The pump impeller of our pool robot is a glass-filled polypropylene moulding. It needs a core that carries the motor's torque into the plastic, and through which a nut can clamp it without crushing the hub.

All lengths run from the shaft's shoulder. The shaft is 6 mm thick above it. Below it the shaft is 5 mm thick for 12.6 mm, with one flat 2.0 mm from the axis along that whole length. An M4 thread follows, down to 19.6 mm, for a lock nut 7 mm across flats and 5 mm high. The plastic hub is 14.4 mm across down to 10 mm, then narrows to 12 mm at the nut.

The torque is 0.14 N m in steady running and 0.3 N m at peak, in both directions, at 1,650 rpm. Pool water, chlorinated or salted, reaches every gap. We need 30,000 a year.

Torque comes in through a flat and must leave into plastic, so the part needs a flatted bore and an outside that cannot slip. Turned from 10 mm hexagon bar, the outside would need no extra operation, but the flat in the bore would have to be broached. Pressed and sintered from stainless powder, both come from the die, which suits 30,000 a year. The powder must be 316L, and the pores must be sealed with resin after sintering: open pores hold the pool's chloride, and the steel would pit there.

The part is 13 mm long, 0.4 mm more than the flatted shaft end. The nut therefore clamps it against the shoulder, metal on metal, and no plastic can creep under the load. The nut ends at 18 mm, still on the thread.

The bore follows the shaft with 0.025 mm of play all round. At 0.3 N m the flat takes about 300 N at a 1 mm lever, over 19 mm², or 16 MPa.

Both ends are round, 8.4 mm across. From 4 to 9 mm down stands a hexagon, 10 mm across flats. It drives the plastic, and its two end faces stop the impeller from sliding along. Its corners stay 1.5 mm inside the hub.

CAD program (FreeCAD, mm):

```python
"""Hub insert. Moulded into the impeller: the nut clamps it on the shaft's shoulder, metal on metal, and its hexagon drives the vanes."""

import math
import FreeCAD as App
import Part
from FreeCAD import Vector

IMPELLER_HUB = 13
INSERT_D, INSERT_HEX, INSERT_BAND, INSERT_PLAY = 8.4, 10, (-4, -9), 0.025
SHAFT_END_D = 5


def sin(degrees):
    return math.sin(math.radians(degrees))


def cos(degrees):
    return math.cos(math.radians(degrees))


def polar(r, degrees):
    return Vector(r * cos(degrees), r * sin(degrees), 0)


def outline(*points):
    """A closed sketch of lines."""
    return Part.Face(Part.makePolygon([*points, points[0]]))


def disc(x, y, d):
    return Part.Face(Part.Wire(Part.makeCircle(d / 2, Vector(x, y, 0))))


def along_z(face, root, tip):
    """A sketch extruded from root to tip."""
    return face.translated(Vector(0, 0, min(root, tip))).extrude(Vector(0, 0, abs(tip - root)))


def shaft_section(play):
    flat = Part.makePlane(5, 10, Vector(SHAFT_END_D / 2 - 0.5 + play, -5, 0))
    return disc(0, 0, SHAFT_END_D + 2 * play).cut(flat).Faces[0]


def insert_sections():
    """Across the hub insert: its round ends, its hexagon and its flatted bore."""
    return disc(0, 0, INSERT_D), outline(*[polar(INSERT_HEX / 2 / cos(30), a) for a in range(0, 360, 60)]), shaft_section(INSERT_PLAY)


def insert_outside():
    end, hexagon, _ = insert_sections()
    return along_z(end, 0, -IMPELLER_HUB).fuse(along_z(hexagon, *INSERT_BAND)).removeSplitter()


hub_insert = insert_outside().cut(along_z(insert_sections()[2], 0, -IMPELLER_HUB))

result = hub_insert.removeSplitter()
Part.show(result)
```
